Two of a satellite's four solar paddles hang on arms that unfold through 52 degrees, and this piece joins such an arm to its hinge. It turns on an 8 mm pin between fork cheeks 25.2 mm apart, and must stop against the fork's web, 18 mm behind the pin, both open and folded. The web has two 10.5 mm recesses for screw heads: one is centred 7 mm above the pin and 5.5 mm to one side, the other 7 mm below and 5.5 mm to the other side. Open, it is locked by a 6 mm detent from each side, 12.5 mm below the pin, biting 5.5 mm deep. A torsion spring 12.2 mm wide and 12.2 mm long sits round the pin. The arm bolts on with an M8 screw that reaches 9 mm in and two 5 × 16 mm dowels, 8 mm to each side and 8 mm up or down on a diagonal. Its seat is centred 28 mm from the pin and faces 16 degrees toward the folding side. Locking brings 135 N m. Six a year, in vacuum.

The shock of 135 N m settles this part. I mill it from 7075, and it turns on its pin with a dry lubricant in place of oil.

It is 25 mm wide, with a 13 mm slot that holds the spring and leaves two 6 mm cheeks, enough for the detents' 5.5 mm bite. Open, the heel meets the web from 4 to 16 mm above the pin; 13.5 kN on those two lands is about 100 MPa. The web's upper recess takes about 28 of their 132 mm², which makes it about 130 MPa, still far below the 500 MPa or so at which 7075 yields. A second flat, turned by 52 degrees, meets the same web when folded. Between the two the knuckle is cut back to 17.7 mm radius, so it swings 0.3 mm clear.

The slot ends 10 mm past the pin, which leaves a solid block for the M8 thread, 11 mm deep. The seat is 26 mm high, so prying puts about 135 / 0.013 = 10.4 kN on the screw. The dowel holes are 4.97 mm, a press fit, and stop the arm turning on its seat.

The part in OpenSCAD (millimetres):

```openscad
// Arm tongue.

$fn = 96;

PITCH = 1.25;  // M8
PRESS = 0.03;
LEAD_IN = 0.5;  // chamfer that starts a fit
KNUCKLE_R = 18;
TONGUE_W = 25;
HEEL = 16;
SEAT = 28;
SEAT_HALF = 13;
SLOT_W = 13;
SLOT_END = 10;
KNUCKLE_PLAY = 0.3;  // between its two stop faces the knuckle runs clear of the fork's web
KNUCKLE_RAMP = 4;
PIN_D = 8;
DETENT_AT = 12.5;
DETENT_HOLE = 6.1;
ARM_DOWEL_AT = 8;  // each arm is held by one M8 screw, with two dowels that take the shock of locking
PEG_D = 5;
PEG_TIGHT = PEG_D - PRESS;

slope = -16;
fold = 52;
flat = 14;
screw = 8;
dowel = PEG_TIGHT;
ARC_STEPS = 26;

function turn(p, a) = [p[0] * cos(a) - p[1] * sin(a), p[0] * sin(a) + p[1] * cos(a)];

// Unit normal to the left of the line from a to b.
function normal(a, b) = [a[1] - b[1], b[0] - a[0]] / norm(b - a);

// A counterclockwise outline with each side moved inwards by d.
function inset(points, d) =
    let (n = len(points))
    [for (i = [0:n - 1])
        let (
            u = normal(points[(i + n - 1) % n], points[i]),
            v = normal(points[i], points[(i + 1) % n])
        )
        points[i] + d * (u + v) / (1 + u * v)];

// A tongue's back: the heel that meets the web when open, the relieved knuckle,
// and the flat that meets the web when folded.
function stop_profile(web, heel, flat, fold, play, ramp) = concat(
    [[-web, heel], [-web, ramp]],
    [for (k = [0:ARC_STEPS]) turn([play - web, 0], fold * k / ARC_STEPS)],
    [turn([-web, -ramp], fold), turn([-web, -flat], fold)]
);

// An outline in x and z, extruded along y, with both ends chamfered.
module chamfered_plate(points, width, c) {
    n = len(points);
    small = inset(points, c);
    h = width / 2;
    polyhedron(
        points = concat(
            [for (p = small) [p[0], -h, p[1]]],
            [for (p = points) [p[0], c - h, p[1]]],
            [for (p = points) [p[0], h - c, p[1]]],
            [for (p = small) [p[0], h, p[1]]]
        ),
        faces = concat(
            [[for (i = [n - 1:-1:0]) i]],
            [for (k = [0:2], i = [0:n - 1])
                let (j = (i + 1) % n)
                [k * n + i, k * n + j, (k + 1) * n + j, (k + 1) * n + i]],
            [[for (i = [0:n - 1]) 3 * n + i]]
        ),
        convexity = 4
    );
}

// The end face of a tongue, with +Z out of it.
module on_seat(y = 0, z = 0) {
    rotate([0, -slope, 0])
        translate([SEAT, y, z])
            rotate([0, 90, 0])
                children();
}

module drill(d, depth, above = 1) {
    rotate_extrude()
        polygon([[0, above], [d / 2, above], [d / 2, -depth], [0, -depth - 0.3 * d]]);
}

// A blind tapped hole; its pilot goes three pitches further.
module tap(d, depth, above = 1) {
    core = (d - PITCH) / 2;
    end = depth + 3 * PITCH;
    rotate_extrude()
        polygon([
            [0, above], [d / 2, above], [d / 2, -depth],
            [core, -depth], [core, -end], [0, -end - 0.6 * core]
        ]);
}

module cross_hole(d, z = 0) {
    translate([0, 0, z])
        rotate([90, 0, 0])
            cylinder(d = d, h = TONGUE_W + 2, center = true);
}

module lead_in(d) {
    translate([0, 0, -LEAD_IN - 1])
        cylinder(r1 = d / 2 - 1, r2 = d / 2 + LEAD_IN + 1, h = LEAD_IN + 2);
}

points = concat(
    stop_profile(KNUCKLE_R, HEEL, flat, fold, KNUCKLE_PLAY, KNUCKLE_RAMP),
    [turn([SEAT, -SEAT_HALF], slope), turn([SEAT, SEAT_HALF], slope), [0, HEEL + 2]]
);

difference() {
    chamfered_plate(points, TONGUE_W, LEAD_IN);

    // Slot
    translate([SLOT_END - 4 * KNUCKLE_R, -SLOT_W / 2, -2.5 * KNUCKLE_R])
        cube([4 * KNUCKLE_R, SLOT_W, 5 * KNUCKLE_R]);

    // Pin and detent
    cross_hole(PIN_D);
    for (side = [-1, 1])
        translate([0, side * TONGUE_W / 2, 0])
            rotate([-side * 90, 0, 0])
                lead_in(PIN_D);
    cross_hole(DETENT_HOLE, -DETENT_AT);

    // Arm screw and dowels
    on_seat() tap(screw, 11);
    for (side = [-1, 1])
        on_seat(side * ARM_DOWEL_AT, side * ARM_DOWEL_AT)
            drill(dowel, round(dowel) + 4);
}
```
